Two wheel pods on a competition robot need a lid over their springs, motors and plugs. It comes off between matches, and people lean on it: allow 200 N anywhere.

Take the lid's middle as the datum, x across the robot. It rests on two flat bars that run along y, with 176 mm of open span between them. Their M4 threads lie at x = ±98, y = ±67. In the middle of that span, the nearest part underneath is 6 mm below the bars' top.

The body's side and the robot's width limit leave x = ±112.5. Along y stay within ±90, so that a hand can reach the stop button beside it. The top may rise 4 mm above the bars. Two a year, indoors.

A flat sheet on two bars is enough, so the question is its thickness. I take 3 mm 6061-T6, laser-cut, 221 × 162 mm.

With 200 N in the middle of the 176 mm span, the moment is 200 × 176 / 4 = 8,800 N·mm. The section's modulus is 162 × 3² / 6 = 243 mm³, so the stress is 36 MPa. The sheet bends about 0.9 mm there.

A hand on the free edge, midway between the bars, is worse, for it also twists the sheet. Half of 200 × 81 = 16,200 N·mm goes to each bar, over 88 mm. With a torsion constant of 162 × 3³ / 3 = 1,458 mm⁴ and a shear modulus of 26,000 MPa, that is 0.019 rad, or 1.5 mm more at the edge. The edge so sinks about 2.4 mm, still well clear of the part 6 mm below. Even if only 50 mm of the width bore the load, the stress would be 8,800 / 75 = 117 MPa, under half of the 240 MPa at which the sheet yields.

At 2 mm thickness it would bend 3 mm in the middle and 8 mm at the edge: it would feel loose under a hand, and strike that part.

Four 4.5 mm holes at x = ±98, y = ±67 pass the M4 screws with 0.25 mm of play all round. The width leaves 2 mm to spare at each side. A row of four 3.4 mm holes runs along one edge, at y = 74.5. The corners are rounded to 1 mm.

The part in CadQuery (millimetres):

```python
"""Near cover."""

import cadquery as cq

SHEET = 3
CLEAR = {2: 2.4, 3: 3.4, 4: 4.5, 5: 5.5, 6: 6.6}
SIDES = (-1, 1)
BODY_HALF = 156
MODULE_X = 321
POD_SPAN = 102  # between the plates of a pod
POD_OUTER_X = MODULE_X + POD_SPAN / 2
COVER_IN, COVER_OUT = 158, 379
COVER_END, COVER_HOLES = 14, (-66, -22, 22, 66)
RAIL_WIDTH = 20
RAIL_HOLE = 4.5
RAIL_X = (BODY_HALF + RAIL_WIDTH / 2, POD_OUTER_X - RAIL_WIDTH / 2)

pod = {"cover": (86, 248), "holes_toward": 1}
pod["length"] = pod["cover"][1] - pod["cover"][0]
pod["cover_screws"] = [way * (pod["length"] / 2 - COVER_END) for way in SIDES]

COVER_X = (COVER_IN + COVER_OUT) / 2
COVER_SCREW_X = [x + RAIL_HOLE for x in RAIL_X]

cover = (
    cq.Workplane("XY")
    .box(COVER_OUT - COVER_IN, pod["length"], SHEET)
    .edges("|Z")
    .fillet(1)
    .faces(">Z")
    .workplane(origin=(0, 0, 0))
    .pushPoints([(x - COVER_X, y) for x in COVER_SCREW_X for y in pod["cover_screws"]])
    .hole(CLEAR[4])
    .pushPoints([(x, pod["holes_toward"] * (pod["length"] / 2 - 6.5)) for x in COVER_HOLES])
    .hole(CLEAR[3])
)

result = cover
```
